In a three-jaw air gripper, this part turns the pull of a central rod into the sideways motion of one jaw. It swings on a fixed 4 mm pin, the datum, inside a slot 6.2 mm wide. The rod has a groove 5 mm wide, 15 mm inward from the pin and level with it; the jaw has a slot 5 mm wide, 10 mm above the pin. The jaw moves 3 mm either way from the middle. At the highest air pressure the rod loads the part with 317 N and the jaw answers with 475 N, at every grip, for years, with little grease and some coolant. Play shows up directly at the fingers. 600 are needed a year.

Small contacts under repeated load decide this part. Each end is a round of 4.94 mm, so it can roll and slide in its 5 mm groove as the lever swings about 17 degrees each way. Against a flat steel face, 475 N over 6 mm of width gives about 1080 MPa of contact pressure. That calls for a hard skin, so I use quenched and tempered 42CrMo4, nitrided.

The lever is milled from plate, 6 mm thick, which leaves 0.2 mm in the slot. A 6 mm radius fills the inside of the elbow, where the bending peaks. Where that radius runs out on the long arm, the section is about 3.9 mm high, and 317 N x 7.6 mm gives about 160 MPa. Inside the elbow itself I estimate about 270 MPa, still to be tested.

The pin hole is reamed, then honed to 4.04 mm after nitriding, because the treatment makes the steel grow.

CAD program (build123d, mm):

```python
"""Elbow lever."""

from build123d import *

X = Vector(1, 0, 0)
Y = Vector(0, 1, 0)
ADD = Mode.ADD
CUT = Mode.SUBTRACT


def both(half, middle=0):
    return middle - half, middle + half


def outline(corners):
    """A polygon; the third number of a corner is its radius."""
    with BuildSketch() as sketch:
        Polygon(*[c[:2] for c in corners], align=None)
        for x, y, radius in (c for c in corners if len(c) == 3):
            fillet(sketch.vertices().sort_by_distance((x, y, 0))[0], radius)
    return sketch.sketch


def prism(axis, sketch, span, mode=ADD):
    """Extrudes a sketch drawn in (y, z), (x, z) or (x, y) along X, Y or Z."""
    plane = Plane.YZ if axis == X else Plane.XZ if axis == Y else Plane.XY
    extrude(Pos(axis * span[0]) * plane.location * sketch, span[1] - span[0], dir=axis, mode=mode)


LEVER_IN = 15
LEVER_UP = 10
LEVER_BALL = 5
LEVER_THICK = 6
LEVER_FILLET = 6
LEVER_HOLE = 4.04
LEVER_PLAY = 0.06
hole = LEVER_HOLE

with BuildSketch() as shape:
    Circle(4)
    with Locations((-LEVER_IN, 0), (0, LEVER_UP)):
        Circle((LEVER_BALL - LEVER_PLAY) / 2)
    add(outline([(-LEVER_IN, -1.6), (0, -2.2), (2.4, 0), (1.4, LEVER_UP), (-1.4, LEVER_UP), (-2.4, 2.2, LEVER_FILLET), (-LEVER_IN, 1.6)]))
    offset(amount=1.6)
    offset(amount=-1.6)
    Circle(hole / 2, mode=CUT)
with BuildPart() as lever:
    prism(Y, shape.sketch, both(LEVER_THICK / 2))

result = lever.part
```
